On a hand-turned lifting arm, a spring-applied caliper rides round a fixed brake disc that sits on top of the column's hub. The hub's face is 236 mm across with six M8 threads on a 210 circle and a shaft seal of 160 outside diameter just below the face; a spindle flange of 140 turns in the middle, and the caliper takes a disc 8 thick, presses 26 mm pads with 2,400 N at a radius of 197, and has its throat at 219. The disc must hold 378 N m indoors, offer four M8 threads on a 270 circle for an optional slew stop, and is needed 60 times a year.

The caliper fixes the thickness at 8 mm, so this is a flat ring, laser-cut from S355 plate and zinc-plated, because paint would not last under the pads. An outside diameter of 426 puts the rim at 213: 3 mm beyond the pads' outer edge at 210, and 6 mm short of the caliper's throat.

The bore is 146. It clears the turning flange by 3 mm all round, yet still covers the rim of the 160 seal and keeps it from creeping out.

Six countersunk M8 screws hold the disc. Their cones centre it on the hub, which has no spigot for it. At 378 N m each takes 378 / (6 × 0.105) = 600 N, which is little for an M8. The four stop threads on the 270 circle lie outside the hub and inside the pads' track, so a stop can be screwed on without touching the brake.

The model, in build123d:

```python
"""Slew disc."""

import math
from build123d import *

DISC_T, SLEW_DISC_D, SLEW_DISC_PCD, SECTOR_PCD = 8, 426, 210, 270
SPINDLE_FLANGE = 140
CLEAR = {5: 5.5, 6: 6.6, 8: 9, 10: 11, 12: 13.5, 16: 17.5, 20: 22}
UP, DOWN = (Align.CENTER, Align.CENTER, Align.MIN), (Align.CENTER, Align.CENTER, Align.MAX)


def sin(degrees):
    return math.sin(math.radians(degrees))


def cos(degrees):
    return math.cos(math.radians(degrees))


def polar(radius, degrees):
    return radius * cos(degrees), radius * sin(degrees)


def holes(d, *spots):
    """Holes right through, along z."""
    with Locations(*spots):
        Cylinder(d / 2, 2000, mode=Mode.SUBTRACT)


def sunk_holes(d, face, *spots):
    """Clearance holes along z with the countersink of ISO 10642 in the face at that height."""
    holes(CLEAR[d], *spots)
    with Locations(*[(x, y, face) for x, y in spots]):
        Cone(CLEAR[d] / 2, 1.12 * d, 1.12 * d - CLEAR[d] / 2, align=DOWN, mode=Mode.SUBTRACT)


def ring(pcd, count, start=0):
    return [polar(pcd / 2, start + 360 * k / count) for k in range(count)]


def round_plate(outside, inside, thickness):
    with BuildPart() as plate:
        Cylinder(outside / 2, thickness, align=UP)
        holes(inside, (0, 0))
    return plate.part


with BuildPart() as disc:
    add(round_plate(SLEW_DISC_D, SPINDLE_FLANGE + 6, DISC_T))
    sunk_holes(8, DISC_T, *ring(SLEW_DISC_PCD, 6))
    holes(8, *ring(SECTOR_PCD, 4, 20))

result = disc.part
```
